A cargo door 713 mm wide has a 1.2 mm skin curved only in height, on the oval |y/880|ⁿ + |(z − 1,300)/h|ⁿ = 1 (h = 975, n = 2.8 above z = 1,300 mm; h = 670, n = 4.2 below), and this part stiffens it along each upright edge and guides its latch bolts. Three 10 mm bolts slide through it fore and aft, 22 mm inside the outer surface and square to it from heights of 990, 1,340 and 1,690 mm, while the skin runs from z = 804 to 1,925 and four horizontal rails 30 mm deep end against the part. The skin's upper corners have a radius of 75 mm, and the part stands 15 mm in from the upright edge. Suction in flight pulls the door out with about 4 kN, up to 1 kN on a bolt, and two a door make 24 a year.

The part must hold the skin to its curve and pass the bolts' pull into the door. A plate standing on edge does both: its outer edge is the curve, and the bolts cross it squarely.

I use 6 mm 6061-T6, cut by laser with its three holes. At 1 kN a bolt bears with 1,000 / (10 × 6) = 17 MPa, and the thick edge gives the skin a 6 mm glue line.

The rib is about 41 mm deep. That puts the bolt holes near its middle, with some 15 mm of metal on each side, and gives the 30 mm rails a full face to be bonded to. The holes are 10.5 mm, so a bolt still slides when its latch is bonded to the skin up to 0.25 mm out of line. Latch and rib settle together with the door; the 11 mm holes that the bolts enter in the frames beside the doorway leave room for that. The rib runs from z = 835 to 1,890, so that it stays inside the skin's rounded upper corners. The same piece serves both edges.

The part in CadQuery (millimetres):

```python
"""Door rib, drawn flat: x here is the oval's y, y is the height z, and the thickness runs along z."""

import math
import cadquery as cq

BOND = 0.15
SKIN = 1.2
FUSELAGE = [(150, 185, 800, 1110, 915, 2.3, 2.3), (300, 290, 740, 1265, 945, 2.3, 2.6), (600, 440, 680, 1530, 1010, 2.3, 3), (1150, 630, 642, 1880, 1110, 2.4, 3.5),
            (1700, 760, 632, 2105, 1195, 2.6, 3.9), (2250, 845, 630, 2225, 1265, 2.7, 4.1), (2900, 880, 630, 2275, 1300, 2.8, 4.2), (6600, 880, 630, 2275, 1300, 2.8, 4.2),
            (7300, 870, 635, 2240, 1320, 2.8, 4.1), (7700, 850, 670, 2205, 1355, 2.8, 4), (8400, 785, 795, 2140, 1450, 2.8, 3.7), (9700, 615, 1045, 2010, 1630, 2.7, 3.1),
            (10600, 470, 1225, 1895, 1630, 2.6, 2.8), (11250, 345, 1380, 1835, 1630, 2.4, 2.5), (11550, 255, 1470, 1800, 1630, 2.3, 2.3)]
DOOR_X = (3600, 4323)
DOOR_LATCHES_X, DOOR_LATCHES_Z = (3700, 4140), (990, 1340, 1690)
BOLT_D = 10
BOLT_DEPTH = 22
DOOR_RIB = (6, 42)
DOOR_RIB_Z = (835, 1890)


def sin(a):
    return math.sin(math.radians(a))


def cos(a):
    return math.cos(math.radians(a))


def between(a, b, steps):
    return [a + (b - a) * k / steps for k in range(steps + 1)]


def faired(rows, x):
    """The columns of rows at x, on a smooth curve that never overshoots them."""
    k = max(0, min(len(rows) - 2, sum(r[0] <= x for r in rows) - 1))
    rate = lambda i, c: (rows[i + 1][c] - rows[i][c]) / (rows[i + 1][0] - rows[i][0])

    def slope(i, c):
        p, q = rate(max(i - 1, 0), c), rate(min(i, len(rows) - 2), c)
        return 2 * p * q / (p + q) if p * q > 0 else 0

    h = rows[k + 1][0] - rows[k][0]
    t = (x - rows[k][0]) / h
    return [(1 + 2 * t) * (1 - t) ** 2 * rows[k][c] + t * (1 - t) ** 2 * h * slope(k, c) + t * t * (3 - 2 * t) * rows[k + 1][c] + t * t * (t - 1) * h * slope(k + 1, c) for c in range(1, len(rows[0]))]


def solve(f, value, a, b):
    """Where f, which only rises or only falls from a to b, has this value."""
    rises = f(b) > f(a)
    for _ in range(36):
        a, b = ((a + b) / 2, b) if (f((a + b) / 2) < value) == rises else (a, (a + b) / 2)
    return (a + b) / 2


def between_edges(first, second):
    """The outline between two runs of edges, each of which ends opposite the other's start."""
    return cq.Wire.assembleEdges([*first, cq.Edge.makeLine(first[-1].endPoint(), second[0].startPoint()),
                                  *second, cq.Edge.makeLine(second[-1].endPoint(), first[0].startPoint())])


def oval(half, high, fullness, angle):
    r = (abs(cos(angle)) ** fullness + abs(sin(angle)) ** fullness) ** (-1 / fullness)
    return half * r * cos(angle), high * r * sin(angle)


def inside(surface, depth):
    """The surface that lies depth under this one."""
    def under(x, u):
        (y, z), (y0, z0), (y1, z1), (ya, za), (yb, zb) = (surface(x + dx, u + du) for dx, du in ((0, 0), (0, -1e-3), (0, 1e-3), (-0.5, 0), (0.5, 0)))
        run = math.hypot(y1 - y0, z1 - z0)
        ny, nz = (z0 - z1) / run, (y1 - y0) / run
        step = depth * math.hypot(1, (yb - ya) * ny + (zb - za) * nz)
        return y + ny * step, z + nz * step
    return under


def curve(point, u0, u1, arcs):
    """A smooth run of edges along point(u)."""
    us, e = between(u0, u1, arcs), (u1 - u0) / arcs / 300
    knots = [(cq.Vector(*point(u)), (cq.Vector(*point(u + e)) - cq.Vector(*point(u - e))) * 50) for u in us]
    return [cq.Edge.makeBezier([a, a + da, b - db, b]) for (a, da), (b, db) in zip(knots, knots[1:])]


def fuselage(x, u):
    half, keel, crown, mid, above, below = faired(FUSELAGE, x)
    y, z = oval(half, crown - mid, above, u) if sin(u) > 0 else oval(half, mid - keel, below, u)
    return y, mid + z


def at_height(point, z, u0, u1):
    return solve(lambda u: point(u)[1], z, u0, u1)


def on_fuselage(x, u):
    at = lambda dx, du: cq.Vector(x + dx, *fuselage(x + dx, u + du))
    aft = at(1, 0) - at(-1, 0)
    return cq.Plane(at(0, 0), aft, (at(0, 0.1) - at(0, -0.1)).cross(aft))


def on_flank(x, z):
    return on_fuselage(x, at_height(lambda u: fuselage(x, u), z, -90, 90))


BOLT_WAYS = [on_flank(DOOR_LATCHES_X[0], z).toWorldCoords((0, 0, -BOLT_DEPTH)).toTuple()[1:] for z in DOOR_LATCHES_Z]

x, (thickness, depth) = DOOR_X[0], DOOR_RIB
u0, u1 = (at_height(lambda u: fuselage(x, u), z, -90, 90) for z in DOOR_RIB_Z)
outer, inner = (curve(lambda u: inside(fuselage, under)(x, u), *ends, arcs) for under, ends, arcs in ((SKIN + BOND, (u0, u1), 16), (depth, (u1, u0), 8)))

profile = (
    cq.Sketch()
    .face(between_edges(outer, inner))
    .push(BOLT_WAYS)
    .circle((BOLT_D + 0.5) / 2, mode="s")
    .reset()
    .clean()
)

result = cq.Workplane("XY").placeSketch(profile).extrude(thickness)
```
